A rubber safety edge, 697 mm long and 36 wide, runs along each side of a driverless truck and has to be held straight, yet come off by hand when it is torn. Its foot has a neck 22.6 wide and 2 deep, then a barb 25.2 wide, and reaches 4 mm in behind the neck; the holder sits on a flat steel flank with M5 threads at 45, 165, 335 and 645 from the edge's rear end, and the edge's lead leaves through the flank at 255 with an M12 plug, about 15 mm across. The truck works indoors and brushes against pallets; 240 holders are needed a year.

The same section is needed over the whole length, with undercut lips to catch the barb. That is an extrusion: one small die, then sawing and drilling. I choose 6063-T6, which extrudes well in thin walls.

The section is a C, 38 mm high and 10 deep. Its lips are 2 mm thick and leave a 22 mm slot, so the 22.6 mm neck sits 0.6 tight and doesn't rattle. Behind them the cavity is 34 wide and 4.5 deep, half a millimetre more than the foot needs.

Screw heads must not lift the rubber, so the four holes are countersunk from inside the channel. The back is 3.5 mm thick for that reason: it takes the whole M5 head and leaves 0.65 mm of straight hole under it. A 16 mm hole at 255 lets the plug through.

CAD program (CadQuery, mm):

```python
"""Edge rail. An aluminium C section that holds the rubber edge by its foot."""

import cadquery as cq

CLEAR = {3: 3.4, 4: 4.5, 5: 5.5, 6: 6.6, 8: 9.0, 10: 11.0, 12: 13.5}
EDGE_FROM, EDGE_TO, EDGE_Z, EDGE_H, EDGE_BACK = -815, -118, 48, 38, 3.5
EDGE_SCREWS_X = (-770, -650, -480, -170)
PLUG_WAY = 16
EDGE_WAY = (-560, EDGE_Z)


def mirrored(half):
    """A whole outline from the corners of one half, mirrored about the x axis."""
    return half + [(x, -y) for x, y in half[::-1]]


EDGE_SECTION = mirrored([(0, -EDGE_H / 2), (10, -EDGE_H / 2), (10, -11), (8, -11), (8, -17), (EDGE_BACK, -17)])

part = (
    cq.Workplane("XY")
    .polyline(EDGE_SECTION)
    .close()
    .extrude(EDGE_TO - EDGE_FROM)
    .copyWorkplane(cq.Workplane("YZ", origin=(EDGE_BACK, 0, 0)))
    .pushPoints([(0, x - EDGE_FROM) for x in EDGE_SCREWS_X])
    .cskHole(CLEAR[5], 2 * 5.6, 90)
    .pushPoints([(0, EDGE_WAY[0] - EDGE_FROM)])
    .hole(PLUG_WAY)
)

result = part
```
